Two collars form the ends of a robot's upper arm, and this piece joins them. Each has a round socket, 79.1 mm in diameter and 25 mm deep; the socket floors face each other 272 mm apart, and behind each is a 70 mm opening for wires. A 4 mm cross pin goes radially through each collar, 19.5 mm from its socket's floor, the two on opposite sides. The joints at either end can load the arm with 207 N m in bending or in twist, and sag at the tool, about 0.55 m beyond the outer socket's floor, should stay near 0.1 mm under a 5 kg payload. Two stick-on clips hold the wires inside. The arm is seen and touched by people, works indoors, and 2,000 are built a year.

Bending and twist come from any side, so a round tube suits best. I take 6061, 80 mm outside with a 5 mm wall. Stiffness decides, not strength: at the turned ends 207 N m gives 207,000 / 18,570 = 11 MPa, while the tool sags about 0.11 mm under the payload. A 3 mm wall would make that 0.17 mm.

The tube is sawn to 272 mm, and both ends are turned to 79 mm over 25.2 mm. That leaves 0.1 mm on the diameter for adhesive, and the extra 0.2 mm lets the tube's end reach the socket's floor before its step meets the collar. The bond has 6,200 mm² at each end, so 207 N m of twist shears it with only 0.85 MPa.

The 4 mm pin holes are drilled and reamed through collar and tube together once the bond has cured, so they always line up. The 70 mm bore runs straight through, flush with the collars' openings.

The model, in FreeCAD:

```python
"""Upper arm tube."""

import math
import FreeCAD as App
import Part
from FreeCAD import Vector

UPPER_ARM = 408
CROSS_PIN_D = 4
SEAT_X = 62  # from the joint's axis to the collar
UPPER_D, UPPER_WALL, UPPER_END = 80, 5, 79
COLLAR_L = 31
COLLAR_FLOOR = 6
COLLAR_PIN = 25.5


def radial(r, angle, z):
    """A place on a cylinder that looks outward."""
    turn = App.Placement(Vector(0, 0, 0), App.Rotation(Vector(0, 0, 1), angle))
    return turn * App.Placement(Vector(r, 0, z), App.Rotation(Vector(0, 1, 0), 90))


def corners(profile):
    """The points of a half section (r, z), where a third number chamfers that corner."""
    points = []
    for k, (r, z, *cut) in enumerate(profile):
        for other in (profile[k - 1], profile[(k + 1) % len(profile)]) if cut else ():
            share = cut[0] / math.hypot(other[0] - r, other[1] - z)
            points.append((r + (other[0] - r) * share, z + (other[1] - z) * share))
        if not cut:
            points.append((r, z))
    return points


def section(profile):
    points = [Vector(r, 0, z) for r, z in corners(profile)]
    return Part.Face(Part.makePolygon(points + points[:1]))


def turned(profile):
    return section(profile).revolve(Vector(0, 0, 0), Vector(0, 0, 1), 360)


UPPER_LENGTH = UPPER_ARM - 2 * (SEAT_X + COLLAR_FLOOR)
UPPER_PINS = [radial(UPPER_END / 2, 90, COLLAR_PIN - COLLAR_FLOOR), radial(UPPER_END / 2, -90, UPPER_LENGTH + COLLAR_FLOOR - COLLAR_PIN)]


def pin_hole():
    return Part.makeCylinder(CROSS_PIN_D / 2, 20, Vector(0, 0, -8))


def upper_tube_profile():
    bore, end, lap = UPPER_D / 2 - UPPER_WALL, UPPER_END / 2, COLLAR_L - COLLAR_FLOOR + 0.2
    return [(bore, 0), (end, 0, 0.8), (end, lap), (UPPER_D / 2, lap), (UPPER_D / 2, UPPER_LENGTH - lap), (end, UPPER_LENGTH - lap),
            (end, UPPER_LENGTH, 0.8), (bore, UPPER_LENGTH)]


body = turned(upper_tube_profile())
for pin in UPPER_PINS:
    body = body.cut(pin_hole().transformed(pin.toMatrix()))

result = body
Part.show(result)
```
